The gripper motor of a pot-handling robot drives a gear through a small pinion, which is yours.

The gear has 48 teeth of module 1.5, with a 20° pressure angle and a 10 mm face. Its axis is 49.5 mm from the motor's. Heights are from the motor's mounting face: the gear's teeth lie at 13 to 23 mm, and a cover begins at 24. The motor shaft is 10 mm in diameter and 22.5 mm long, with a 3 mm key from 6 to 21 mm.

An 8 mm plate lies on the motor's face, with a 32 mm hole round the shaft. It is fitted after you, so you must pass through that hole.

The gear takes 8 N m, 13 at peak. The pinion turns back and forth about one turn for every pot, up to 200 pots an hour. Damp air, little grease. 60 a year.

The centre distance settles the teeth: 2 × 49.5 / 1.5 − 48 = 18. Hobbed at 20°, 18 teeth are just enough to avoid undercut. The tip diameter is 30 mm, so the plate drops over it with 1 mm all round.

Peak torque here is 13 × 18 / 48 = 4.9 N m, or 361 N at the teeth. With a form factor of 0.31 they bend at 361 / (10 × 1.5 × 0.31) = 78 N/mm². C45 bears that without hardening. The flanks are pressed harder: 190 × 2.5 × √(361 / (10 × 27) × 66 / 48) = 644 N/mm² at peak, and 505 at 8 N m. Unhardened C45 lasts at about 550, so it bears the 8 N m, but the peaks must stay short. Zinc plating keeps off rust, except on the working flanks, where it soon rubs away; they need a film of grease from the start, renewed at each service. The teeth are cut 0.1 mm thin for backlash.

The face is 10 mm, like the gear's. Below it an 8 mm hub, 20 mm across, reaches down into the plate's hole. It lengthens the grip on the key and takes an M4 set screw, a quarter turn from the keyway. That screw is tightened before the plate goes on. Bore and blank are cut in one chucking, so the teeth run true.

The part in build123d (millimetres):

```python
"""Grip pinion. z = 0 is the underside of the teeth, 13 above the motor's mounting face; the hub points down to the motor."""

import math
from build123d import *

MODULE = 1.5
PINION_TEETH = 18
GEAR_W = 10
BACKLASH = 0.1
PINION_KEY = 3
REAR = (0, 1, 0)
SIDES = (1, -1)
UNDER = (Align.CENTER, Align.CENTER, Align.MAX)


def at(point, way):
    """A seat for a screw or fitting: z points out of the work."""
    return Location(Plane(point, z_dir=way))


PINION_SET = at((0, 10, -4), REAR)


def outline(corners, mode=Mode.ADD):
    """Draws a closed outline in the open sketch. A corner is (x, y) or (x, y, radius)."""
    spots, runs = [Vector(*c[:2]) for c in corners], []
    for k, here in enumerate(spots):
        if len(corners[k]) < 3 or not corners[k][2]:
            runs.append([here])
            continue
        a, b, radius = (spots[k - 1] - here).normalized(), (spots[(k + 1) % len(spots)] - here).normalized(), corners[k][2]
        half = math.radians(a.get_angle(b)) / 2
        leg, crest = radius / math.tan(half), radius / math.sin(half) - radius
        runs.append([here + a * leg, here + (a + b).normalized() * crest, here + b * leg])
    edges = []
    for run, after in zip(runs, runs[1:] + runs[:1]):
        if len(run) == 3:
            edges.append(Edge.make_three_point_arc(*run))
        if (after[0] - run[-1]).length > 1e-6:
            edges.append(Edge.make_line(run[-1], after[0]))
    face = Face(Wire(edges))
    add(face if face.normal_at().Z > 0 else -face, mode=mode)


def lathe(profile):
    """Revolves a profile of (diameter, z) about Z. A third number is a chamfer at that corner, a fourth a radius."""
    spots, corners = [Vector(p[0] / 2, p[1]) for p in profile], []
    for k, (here, given) in enumerate(zip(spots, profile)):
        if len(given) == 3:
            corners += [tuple(here + (other - here).normalized() * given[2])[:2] for other in (spots[k - 1], spots[(k + 1) % len(spots)])]
        else:
            corners.append((here.X, here.Y, *given[3:]))
    with BuildSketch(Plane.XZ) as section:
        outline(corners)
    revolve(section.sketch, Axis.Z)


def block(x, y, z, mode=Mode.ADD):
    """A box between two values on each axis."""
    with Locations((sum(x) / 2, sum(y) / 2, sum(z) / 2)):
        Box(abs(x[1] - x[0]), abs(y[1] - y[0]), abs(z[1] - z[0]), mode=mode)


def boss(places, diameter, start, end, mode=Mode.ADD):
    """A cylinder under each seat, between two depths."""
    with Locations(*[place * Pos(0, 0, -start) for place in places]):
        Cylinder(diameter / 2, end - start, align=UNDER, mode=mode)


def drill(places, diameter, start, end):
    boss(places, diameter, start, end, Mode.SUBTRACT)


def involute(teeth):
    """Draws a spur gear of 20 degrees with a tooth on +x."""
    pitch = MODULE * teeth / 2
    base, tip, root = pitch * math.cos(math.radians(20)), pitch + MODULE, pitch - 1.25 * MODULE
    roll = lambda r: math.tan(a := math.acos(min(base / r, 1))) - a
    half = lambda r: (math.pi * MODULE / 2 - BACKLASH) / (2 * pitch) + roll(pitch) - roll(r)
    polar = lambda r, a: Vector(r * math.cos(a), r * math.sin(a))
    radii, edges = [max(base, root) + (tip - max(base, root)) * (k / 4) ** 1.5 for k in range(5)], []
    for k in range(teeth):
        mid, step = math.tau * k / teeth, math.tau / teeth
        for hand in SIDES:
            edges.append(Edge.make_spline([polar(r, mid + hand * half(r)) for r in radii]))
            if base > root:
                edges.append(Edge.make_line(polar(root, mid + hand * half(root)), polar(base, mid + hand * half(root))))
        edges.append(Edge.make_three_point_arc(*(polar(tip, mid + f * half(tip)) for f in (-1, 0, 1))))
        edges.append(Edge.make_three_point_arc(polar(root, mid + half(root)), polar(root, mid + step / 2), polar(root, mid + step - half(root))))
    face = Face(Wire.combine(edges)[0])
    add(face if face.normal_at().Z > 0 else -face)


def pinion_blank():
    with BuildPart() as part:
        tip = MODULE * (PINION_TEETH + 2)
        lathe([(10.02, -8, 0.3), (20, -8, 0.3), (20, 0), (tip, 0), (tip, GEAR_W), (10.02, GEAR_W, 0.3)])
    return part.part


with BuildPart() as part:
    with BuildSketch():
        involute(PINION_TEETH)
    extrude(amount=GEAR_W)
    Cylinder(10, 8, align=UNDER)
    add(pinion_blank(), mode=Mode.INTERSECT)
    block((0, 6.4), (-PINION_KEY / 2, PINION_KEY / 2), (-8, GEAR_W), Mode.SUBTRACT)  # keyway DIN 6885
    drill([PINION_SET], 4, 0, 7)

result = part.part
```
